Each side guard of a machining slide rests at its rear on an arm that stands out from the base. Measured out from the base's side face and up from the table, that face runs from 22 to 38 mm up and has two M5 threads, 18 mm apart and 31 up. The guard's flat tab rests 49 up, with two screw holes 18 mm apart, 18 out. Between the two, a guide block runs past; it reaches 10 mm out and its underside is 42.6 up. A hand on the guard loads the arm with up to 350 N downward and 16 N m about the base's side face. Chips and coolant are present. The yearly need is 120.

The arm has to go out under the passing guide block and then up to the tab, so its side view is a crank. It runs out 38 mm high and then rises, 12 mm out, to a flat top at 49. A 5.5 mm radius fills the inner corner, where the arm is thinnest, and still leaves 1.9 mm to the block. The underside slopes, as metal there would carry little.

This profile is constant over the 30 mm length, so it is milled in one pass round an S235 bar, and the holes follow. The M5 heads are sunk from outside until 5 mm of arm is left under them, so short screws do. The M4 threads for the tab are 6.5 mm deep and end above those sunk holes.

The moment tips the arm about its lower edge, 8 mm below the M5 screws: 16 / 0.008 = 2 kN, or 1 kN each, which is light for M5. The arm is tumbled and blackened.

The model, in build123d:

```python
"""Tail arm. Origin: in the face toward the base, at the height of the base's underside."""

from math import radians, tan
from typing import NamedTuple
from build123d import *

PITCH = {4: 0.7, 5: 0.8, 6: 1, 8: 1.25, 10: 1.5}
TAP_DRILL = {4: 3.3, 5: 4.2, 6: 5, 8: 6.8, 10: 8.5}
CLEARANCE = {4: 4.5, 5: 5.5, 6: 6.6, 8: 9, 10: 11}
COUNTERBORE = {4: 8, 5: 9.5, 6: 11, 8: 14, 10: 18}
DRILL_POINT = 140
LEAD_IN = 0.5
FLOAT = 0.5  # a slot lets its dowel move so far each way
DOWN = (0, 0, -1)
NEAR = (0, -1, 0)
BOTH = (-1, 1)
DECK_W = 156
ARM_W = 30
ARM_SCREW_PITCH = 18
ARM_GRIP = 5
TAIL_ARM_TOP = 49
TAIL_ARM_SCREW_Z = 31
TAIL_SCREW_Y = 96
TAIL_ARM_OUTLINE = [(0, 23), (6, 23), (26, 46), (26, TAIL_ARM_TOP), (12, TAIL_ARM_TOP), (12, 38, 5.5), (0, 38)]


class Holes(NamedTuple):
    """Like holes: their mouths, the way in, the drilled size, and a thread, a counterbore or a reamed length; a slot is that length milled out each way."""
    places: list
    way: tuple
    d: float
    depth: float
    through: bool = False
    thread: float = 0
    thread_depth: float = 0
    sink_d: float = 0
    sink: float = 0
    reamed: float = 0
    slot: tuple = ()


def tapped(size, places, way, depth, through=False):
    drilled = depth if through else depth + 3 * PITCH[size]
    return Holes(places, way, TAP_DRILL[size], drilled, through, thread=size, thread_depth=depth)


def cleared(size, places, way, depth, sink=0):
    return Holes(places, way, CLEARANCE[size], depth, True, sink_d=COUNTERBORE[size] if sink else 0, sink=sink)


ARM_SCREW_XS = [s * ARM_SCREW_PITCH / 2 for s in BOTH]
TAIL_SCREW_REACH = TAIL_SCREW_Y - DECK_W / 2
TAIL_ARM_HOLES = [
    cleared(5, [(x, TAIL_ARM_OUTLINE[2][0], TAIL_ARM_SCREW_Z) for x in ARM_SCREW_XS], NEAR, TAIL_ARM_OUTLINE[2][0], TAIL_ARM_OUTLINE[2][0] - ARM_GRIP),
    tapped(4, [(x, TAIL_SCREW_REACH, TAIL_ARM_TOP) for x in ARM_SCREW_XS], DOWN, 6.5),
]


def toward(place, way):
    """A place whose z axis points along way."""
    return Plane(origin=place, z_dir=way).location


def outline(corners, plane=Plane.XY):
    """A sketch through corners (u, v) or (u, v, radius)."""
    with BuildSketch(plane) as sketch:
        Polygon(*[corner[:2] for corner in corners], align=None)
        for u, v, *radius in corners:
            if radius:
                fillet(sketch.vertices().sort_by_distance((u, v, 0))[0], radius[0])
    return sketch.sketch


def oblong(length, width, plane):
    with BuildSketch(plane) as sketch:
        SlotOverall(length, width)
    return sketch.sketch


def drill(patterns):
    """Cuts holes: lead-in, thread, counterbore or reamed length, drilled length and point."""
    for h in patterns:
        r = h.d / 2
        if h.reamed and not h.slot:
            steps = [(h.sink_d / 2 + LEAD_IN, 0), (h.sink_d / 2, LEAD_IN), (h.sink_d / 2, h.reamed), (r, h.reamed)]
        elif h.thread:
            steps = [(h.thread / 2, 0), (h.thread / 2, h.thread_depth), (r, h.thread_depth)]
        elif h.sink:
            steps = [(h.sink_d / 2, -h.sink), (h.sink_d / 2, h.sink), (r, h.sink)]
        else:
            steps = [(r, 0)]
        tip = 0 if h.through else r / tan(radians(DRILL_POINT / 2))
        steps = steps[:-1] if steps[-1][1] == h.depth else steps + [(r, h.depth)]
        with BuildPart() as tool:
            revolve(outline([(0, steps[0][1]), *steps, (0, h.depth + tip)], Plane.XZ), Axis.Z)
        with Locations(*[toward(place, h.way) for place in h.places]):
            add(tool.part, mode=Mode.SUBTRACT)
        for place in h.places if h.slot else ():
            for width, depth, taper in ((h.sink_d, h.reamed, 0), (h.sink_d + 2 * LEAD_IN, LEAD_IN, 45)):
                extrude(oblong(2 * FLOAT + width, width, Plane(place, h.slot, h.way)), depth, taper=taper, mode=Mode.SUBTRACT)


with BuildPart() as arm:
    extrude(outline(TAIL_ARM_OUTLINE, Plane.YZ), ARM_W / 2, both=True)
    drill(TAIL_ARM_HOLES)

result = arm.part
```
